The touch display of a factory AGV needs a front housing that frames it and survives knocks from passing people. From the picture's centre, on the front face, the picture is 226 x 143 mm and the display 234 x 149 x 14.8 mm; five keys with 11 x 5 mm caps sit 83 mm below, 8 to 92 mm to the viewer's right at 21 mm pitch, on a board fixed 18.5 and 81.5 mm to the right, 10 mm behind the face. A 2.5 mm back plate closes the housing flush at 24 mm depth, with screws at ±112 mm, 78.5 mm above and 83 mm below, and a lower cover, 248 mm wide and 24 mm deep, follows 93.8 mm below the centre. The back plate runs on into that cover, to 115.5 mm below the centre, and foam pads between plate and display, squeezed to 4.2 mm, press the display against the front; 200 housings are made a year.

With bosses, ribs and key openings in one piece, this looks like a moulding, but 200 a year would not repay the mould. Sintered PA12 gives the same features without a tool or draft, and paint covers its grain.

The housing is 248 x 178 x 24 mm with 2.5 mm walls, so it runs on into the lower cover with a 0.3 mm gap. The window overlaps the display by 4 mm at the sides and 3 mm above and below, and its front edge is chamfered 1 mm. Ribs 5 mm high centre the display with 0.3 mm of play.

The key openings are 0.4 mm larger than the caps all round, so that the keys do not bind. Two short bosses carry the key board, and four long ones stop 2.5 mm below the rear edge, where the back plate lies. The lower wall stops there too, so that the plate can pass over it. All have 2.3 mm pilot holes for 2.9 mm tapping screws.

The model, in CadQuery:

```python
"""Bezel. The origin is the middle of the front face's top edge, 84.5 above the picture's centre; x points to the viewer's left, y up and z to the back."""

import cadquery as cq

PILOT = 2.3  # for 2.9 tapping screws
SIDES = (-1, 1)  # the viewer's right and left, or below and above
PLAY = 0.4  # where a cut or printed piece lies in another
SCREEN_W, SCREEN_H, SCREEN_D, WALL = 248, 178, 24, 2.5
PICTURE, PICTURE_Y, DISPLAY = (226, 143), -84.5, (234, 149, 14.8)
KEYS = [-8 - 21 * k for k in range(5)]
KEY_Y = -167.5
KEY_CAP = (11, 5)
KEY_BOARD_Z = 10
KEY_HOLES = [((KEYS[k] + KEYS[k + 1]) / 2, KEY_Y) for k in (0, 3)]
BEZEL_BOSSES = [(s * 112, y) for s in SIDES for y in (-6, KEY_Y)]


def about(size, middle=0):
    return middle - size / 2, middle + size / 2


def block(xs, ys, zs):
    size = [abs(b - a) for a, b in (xs, ys, zs)]
    return cq.Workplane("XY", origin=(min(xs), min(ys), min(zs))).box(*size, centered=False)


def boss(d, zs, at):
    return cq.Workplane("XY", origin=(0, 0, zs[0])).pushPoints(at).circle(d / 2).extrude(zs[1] - zs[0])


BACK_Z = SCREEN_D - WALL

inside = SCREEN_W - 2 * WALL
part = block(about(SCREEN_W), (-SCREEN_H, 0), (0, SCREEN_D)).edges("|Z and >Y").fillet(2)
part = part.cut(block(about(inside), (WALL - SCREEN_H, -WALL), (WALL, SCREEN_D)))
part = part.cut(block(about(inside), (-SCREEN_H, -WALL), (BACK_Z, SCREEN_D)))

part = part.cut(block(about(PICTURE[0]), about(PICTURE[1], PICTURE_Y), (0, WALL)).edges("|Z").fillet(1))
part = part.edges(
    cq.selectors.BoxSelector(
        (-PICTURE[0] / 2 - 1, PICTURE_Y - PICTURE[1] / 2 - 1, -0.1),
        (PICTURE[0] / 2 + 1, PICTURE_Y + PICTURE[1] / 2 + 1, 0.1),
        boundingbox=True,
    )
).chamfer(1)

part = part.cut(
    cq.Workplane("XY")
    .pushPoints([(x, KEY_Y) for x in KEYS])
    .slot2D(*[v + 2 * PLAY for v in KEY_CAP])
    .extrude(WALL)
)

for s in SIDES:  # ribs that centre the display
    part = part.union(
        block((s * (DISPLAY[0] / 2 + 0.3), s * inside / 2), about(100, PICTURE_Y), (WALL, WALL + 5))
    )
    part = part.union(
        block(
            about(20, 60),
            (PICTURE_Y + s * (DISPLAY[1] / 2 + 0.3), -WALL if s > 0 else WALL - SCREEN_H),
            (WALL, WALL + 5),
        )
    )

part = part.union(boss(7, (WALL, BACK_Z), BEZEL_BOSSES))
part = part.union(boss(7, (WALL, KEY_BOARD_Z), KEY_HOLES))
part = part.cut(boss(PILOT, (BACK_Z - 10, BACK_Z), BEZEL_BOSSES))
part = part.cut(boss(PILOT, (WALL - 1, KEY_BOARD_Z), KEY_HOLES))

result = part
```
